The owner of a robot cleaner reaches the fine filter through the top of the dust bin. This cover closes that opening and holds the filter down. Datum: the filter's centre and the lid's top face; depths run downward, in mm.
- Lid: polycarbonate, with a rebate 96.4 × 64.4, 1.6 deep, round an opening 90.2 × 58.2.
- At each short end, a slot 8.4 wide reaches 48.2 from the centre. Behind it a wall, its face at 48.25, ends at depth 7.8.
- A nail slot in the lid at the middle of one long edge.
- Filter: 84 × 52, with a rim 2 wide whose top is at depth 5.2. Air comes up through it and must flow away sideways.
- Opened about weekly, without tools.
- 60,000 a year.

Weekly opening calls for a snap that lasts, so the hatch is moulded in tough polycarbonate with two springy legs. The plate is 96.1 × 64.1 mm and 1.6 mm thick: it fills the rebate flush, with 0.15 mm free all round.

Each leg is 8 mm wide and 1.2 mm thick. Its barb stands out 0.65 mm and catches 0.45 mm under the lid's wall. To pass, it bends by 0.5 mm over 6.8 mm, a strain of 1.5 × 1.2 × 0.5 / 6.8² = 2%. The barb's upper face slopes at 45°, so a fingernail under the plate releases it. The legs taper, which lets the mould close beside them without slides.

Four short feet, 12 mm long, press on the filter's rim. Between them 3.6 mm of height stays open for the air.

CAD program (build123d, mm):

```python
"""Filter hatch, drawn in its place in the cleaner, whose front is toward -y: the filter's centre is at x = -35, y = 92.5, the lid's top face at z = 66, and z points up."""

from build123d import *

DRAFT = 0.6
TAPER = 1
SHUT_OFF = 4  # the lean of edges where a mould's halves shut on each other
BIN_DECK = 52
BIN_TOP = 66
FILTER = (-77, 66.5, 7, 118.5)
FILTER_T = 5.5
FILTER_R = 3
HATCH_EDGE = 6.2
HATCH_LEG_W = 8
HATCH_CATCH_Z = 58.2


def outline(*corners):
    """A polygon of (x, y) corners; a third number rounds that corner."""
    with BuildSketch() as sketch:
        points = [c[:2] for c in corners]
        area = sum(a[0] * b[1] - a[1] * b[0] for a, b in zip(points, points[1:] + points[:1]))
        Polygon(*(points if area > 0 else points[::-1]), align=None)
        for corner in (c for c in corners if len(c) > 2 and c[2]):
            fillet(sketch.vertices().sort_by_distance((*corner[:2], 0))[0], corner[2])
    return sketch.face()


def rect(x0, y0, x1, y1, r=0):
    return outline((x0, y0, r), (x1, y0, r), (x1, y1, r), (x0, y1, r))


def centred(at, length, width, r=0):
    return rect(at[0] - length / 2, at[1] - width / 2, at[0] + length / 2, at[1] + width / 2, r)


def prism(face, z0, z1, draft=DRAFT, on=Plane.XY):
    """The face drawn from z0 to z1 of a plane, narrowing by the draft."""
    base, way = face if face.normal_at().Z > 0 else -face, Vector(0, 0, abs(z1 - z0))
    solid = Solid.extrude_taper(base, way, draft) if draft else Solid.extrude(base, way)
    return on.location * Pos(0, 0, z0) * (solid if (solid.center().Z > 0) == (z1 > z0) else solid.mirror(Plane.XY))


def put(*solids):
    add([s for shape in solids for s in shape.solids()])


def keep(solid):
    add(solid, mode=Mode.INTERSECT)


def common(a, b):
    with BuildPart() as part:
        add(a)
        keep(b)
    return part.part


ALONG = Plane((0, 0, 0), (1, 0, 0), (0, -1, 0))  # sketches of (x, z), drawn toward the front


def filter_outline(by):
    x0, y0, x1, y1 = FILTER
    return rect(x0 - by, y0 - by, x1 + by, y1 + by, FILTER_R + by)


FRAME_Z, FRAME_T, MESH_T = BIN_DECK + 1.2, 1.6, 0.5


def filter_ends():
    """A frame at the middle of each end of the filter, its x pointing outward."""
    x0, y0, x1, y1 = FILTER
    return [flat((x, (y0 + y1) / 2), 0, turn) for x, turn in ((x1, 0), (x0, 180))]


def flat(at, z, turn=0):
    return Location((*at, z), (0, 0, turn))


under, (x0, y0, x1, y1) = BIN_TOP - 1.6, FILTER
out, z = HATCH_EDGE - 0.15, HATCH_CATCH_Z + 0.1
leg = outline((out - 1.2, under + 0.5), (out, under + 0.5), (out, under), (out + 0.07, z - 0.07), (out + 0.65, z - 0.65), (out + 0.65, z - 0.9), (out, z - 2.4), (out - 1.08, z - 2.4))
with BuildPart() as hatch:
    put(prism(filter_outline(out), under, BIN_TOP, 0))
    snap = common(prism(leg, -HATCH_LEG_W, HATCH_LEG_W, 0, ALONG), prism(centred((out, 0), 6, HATCH_LEG_W), under + 0.5, BIN_DECK, SHUT_OFF))
    put(*(end * snap for end in filter_ends()))  # snap under the lid
    put(*(prism(centred((x, y), 12, 1.3), under + 0.5, FRAME_Z + FRAME_T + MESH_T + FILTER_T, TAPER) for x in (x0 + 14, x1 - 14) for y in (y0 + 0.8, y1 - 0.8)))  # hold the filter down

result = hatch.part
```
